In the waist drive of a palletizing robot, this gear takes the motor's turn from a pinion and passes it to the hollow input of a reducer, slowing it 4:1. The pinion has 20 teeth of module 2.5 at 20°, thinned by 0.1 mm and 26 mm wide, and its axis lies 125 mm from the reducer's; the input has a spigot of 89.96 mm, 22 mm high, above a flange with six M6 threads on a 108 mm circle. The pinion brings up to 72 N·m at starts and stops and runs at up to 2,850 rpm, in grease, with 0.2 mm of play wanted between the flanks; 300 gears are needed a year.

The ratio and the centre distance settle the teeth: 80 of module 2.5, on a 200 mm pitch circle. The tooth force is 72 / 0.025 = 2,880 N. On a 22 mm face that bends a tooth root by 2,880 / (22 × 2.5 × 0.43) = 122 MPa, modest for case-hardened 16MnCr5. The face is 4 mm narrower than the pinion's, so small height errors don't shorten the contact.

The blank is turned, hobbed and drilled, then hardened to 59 HRC with a 0.5 mm case, because the flanks reverse all day. Hardening moves the bore, so its 90 mm is ground last. The teeth are thinned by 0.1 mm, which with the pinion's gives the 0.2 mm play. Six 6.6 mm holes on the 108 mm circle leave 5.7 mm to the bore. The disc stays solid, which spares a second turning shape.

The part in CadQuery (millimetres):

```python
"""Waist wheel."""

import math
import cadquery as cq

LEAD = 1  # lead-in chamfers of every seat
CLEAR = {3: 3.4, 4: 4.5, 5: 5.5, 6: 6.6, 8: 9, 10: 11, 12: 13.5, 16: 17.5, 20: 22}
MODULE = 2.5
WHEEL_TEETH = 80
WHEEL_WIDTH = 22
WHEEL_BORE = 90
WHEEL_CIRCLE = 108
BACKLASH = 0.2


def polar(r, angle):
    return r * math.cos(math.radians(angle)), r * math.sin(math.radians(angle))


def gear_outline(teeth):
    """Involute teeth of 20 degrees, with a gap on +X."""
    pitch, pressure = MODULE * teeth / 2, math.radians(20)
    base, tip, root = pitch * math.cos(pressure), pitch + MODULE, pitch - 1.25 * MODULE

    def half(r):
        at = math.acos(min(base / r, 1))
        return math.degrees((math.pi * MODULE - BACKLASH) / (4 * pitch) + math.tan(pressure) - pressure - math.tan(at) + at)

    radii = [root + (tip - root) * f for f in (0, 0.15, 0.4, 0.7, 1)]
    rim = cq.Workplane("XY").moveTo(*polar(root, 180 / teeth - half(root)))
    for k in range(teeth):
        a = 360 * (k + 0.5) / teeth
        rim = (
            rim.spline([polar(r, a - half(r)) for r in radii[1:]], includeCurrent=True)
            .threePointArc(polar(tip, a), polar(tip, a + half(tip)))
            .spline([polar(r, a + half(r)) for r in radii[-2::-1]], includeCurrent=True)
            .threePointArc(polar(root, a + 180 / teeth), polar(root, a + 360 / teeth - half(root)))
        )
    return rim.close()


result = (
    gear_outline(WHEEL_TEETH)
    .extrude(WHEEL_WIDTH)
    .faces(">Z")
    .workplane(origin=(0, 0, WHEEL_WIDTH))
    .hole(WHEEL_BORE)
    .faces("<Z")
    .edges(cq.selectors.NearestToPointSelector((0, 0, 0)))
    .chamfer(LEAD)
    .faces(">Z")
    .workplane(origin=(0, 0, WHEEL_WIDTH))
    .polarArray(WHEEL_CIRCLE / 2, 0, 360, 6)
    .hole(CLEAR[6])
)
```
